Along the top left of a machine frame runs a 45 mm rail with cords and pulleys on it. Cover them, front to back. One per machine, 10 a year.

Datum: the frame's outer face, its front face, and the rail's top face (T).

- Pulley rims reach T + 72, and lie up to 40.5 mm in from the outer face. A 2 mm cord runs from pulley to pulley at T + 64, 36.5 mm in.
- A lid's pane slides 47 mm in from the outer face. Its shoes run below you, tops at T + 17; they must not lift off.
- The front post ends at T. The cabinet behind ends 960 mm back, its top at T - 45.5.
- The rail's outer slot, at T - 22.5, takes M6 screws 68 and 904 mm from the front. A mast (at 486 mm) and a bar (at 295 mm) are screwed through you into the same slot. You must come off without removing them.
- A roof support fixes to your inner side, M6, at 625 and 845 mm, T + 50. The tips of its screws come to 34.5 mm from the outer face.

The cover is in full view and often touched. It carries about 10 N of roof.

I make a channel, open below, from 1.5 mm stainless. Brushed and unpainted, it has no coating for hands to wear off. Laser and folds suit ten a year.

The top stands at T + 75. Its underside is then 1.5 mm over the pulley rims, too close for a slack cord to climb out. The inner wall ends at T + 18, 1 mm over the lid's shoes, and so holds them down. The outer wall drops 120 mm to T - 45 and covers the rail, and the rear end is folded down to the same level to meet the cabinet.

At the front the top rolls down over the post in a 25 mm radius, since this corner is at hand height. It ends 10 mm below the post's top.

Four 6.6 mm holes take the screws. The two under mast and bar are open slots to the lower edge, so with the roof and its support off, those screws slackened and the other two removed, the header lifts straight out. The support must come off first: its screws reach under the cord and would catch it 10 mm up. The pressed-in nuts pass the cord by 2 mm. Two holes in the inner wall take pressed-in nuts for the roof support.

The part in build123d (millimetres):

```python
"""Left header."""

from build123d import *

PROFILE = 45
HALF = PROFILE / 2
CLEAR = {4: 4.5, 5: 5.5, 6: 6.6, 8: 9, 10: 11, 12: 13}
M6_CLINCH = 8.7
SHEET = 1.5
LENGTH = 960
HEIGHT = 1370
TOP_Z = 1272.5
EAVE_Z, TRACK_Z = TOP_Z - HALF, TOP_Z + HALF
LID_SHOE_H = 17
LID_Z = TRACK_Z + LID_SHOE_H
HEADER_H, HEADER_INNER_H, NOSE_R, NOSE_H = HEIGHT - EAVE_Z, HEIGHT - LID_Z - 1, 25, 85
MAST_Y, BIN_BAR_Y = 486, 295
HEADER_SCREWS = (68, MAST_Y, 904)
LEDGE_Y = 735
LEDGE_PITCH = 220
LEDGE_DROP = 25
X, Y, Z = Vector(1, 0, 0), Vector(0, 1, 0), Vector(0, 0, 1)
CENTRE = [(0, 0)]
STANDING = (Align.CENTER, Align.CENTER, Align.MIN)


def block(xs, ys, zs, mode=Mode.ADD):
    """A box between two values of each coordinate."""
    with Locations((min(xs), min(ys), min(zs))):
        Box(*(abs(b - a) for a, b in (xs, ys, zs)), align=Align.MIN, mode=mode)


def about(size, middle=0):
    return middle - size / 2, middle + size / 2


def boss(d, start, end, spots=CENTRE, plane=Plane.XY, mode=Mode.ADD):
    """Cylinders square to a plane, between two heights over it."""
    with Locations(*[plane.location * Pos(u, v, min(start, end)) for u, v in spots]):
        Cylinder(d / 2, abs(end - start), align=STANDING, mode=mode)


def holes(d, start, end, spots=CENTRE, plane=Plane.XY):
    boss(d, start, end, spots, plane, Mode.SUBTRACT)


def fold(start, end, out, height, t=SHEET, up=Z, radius=None):
    """A square flange on the edge start-end of a sheet's outer face; the inside radius is one thickness unless given."""
    outer, along = (radius or t) + t, Vector(end) - Vector(start)
    with BuildSketch(Plane(start, x_dir=out, z_dir=out.cross(up))) as section:
        with Locations((0, outer)):
            Circle(outer)
            Circle(outer - t, mode=Mode.SUBTRACT)
        Rectangle(outer, outer, align=Align.MIN, mode=Mode.INTERSECT)
        with Locations((outer - t, outer)):
            Rectangle(t, height - outer, align=Align.MIN)
    extrude(section.sketch, along.length, dir=along.normalized())


def grid(xs, ys):
    return [(x, y) for x in xs for y in ys]


def header(screws):
    """A right-hand header, mirrored below into the left one: a channel, open below, whose top rolls down over the post.

    x = 0 is the frame's outer face, y = 0 its front face, and z = 0 the header's top, T + 75."""
    inner, outer, nose_y = 2 * SHEET - PROFILE, -SHEET, NOSE_R - SHEET
    start, end = nose_y + 4, LENGTH - 2 * SHEET
    block((inner, outer), (nose_y, end), (-SHEET, 0))
    block((inner - 1, outer + 1), (nose_y, nose_y + 2), (-SHEET, 0))
    fold((inner - 1, nose_y, 0), (outer + 1, nose_y, 0), -Y, NOSE_H, up=-Z, radius=NOSE_R - SHEET)
    fold((inner + 1, end, 0), (outer - 1, end, 0), Y, HEADER_H, up=-Z)
    for x, out, height in ((inner, -X, HEADER_INNER_H), (outer, X, HEADER_H)):
        fold((x, start, 0), (x, end - 1, 0), out, height, up=-Z)
        with BuildSketch(Plane.YZ.offset(x + out.X * SHEET)) as cheek:
            Polygon((0, -height), (start, -height), (start, -2 * SHEET), (0, -2 * SHEET), align=None)
            fillet(cheek.vertices().sort_by_distance((0, 0, 0))[0], nose_y)
        extrude(cheek.sketch, SHEET, dir=out)
    holes(CLEAR[6], 0, SHEET, grid(screws, [TOP_Z - HEIGHT]), Plane.YZ)
    holes(M6_CLINCH, -PROFILE, SHEET - PROFILE, grid(about(LEDGE_PITCH, LEDGE_Y), [-LEDGE_DROP]), Plane.YZ)


with BuildPart() as left:
    header(HEADER_SCREWS + (BIN_BAR_Y,))
    for y in (MAST_Y, BIN_BAR_Y):  # it lifts out from behind the slackened mast and bin bar
        block((0, SHEET), about(CLEAR[6], y), (-HEADER_H, TOP_Z - HEIGHT), Mode.SUBTRACT)
    mirror(about=Plane.YZ, mode=Mode.REPLACE)

result = left.part
```
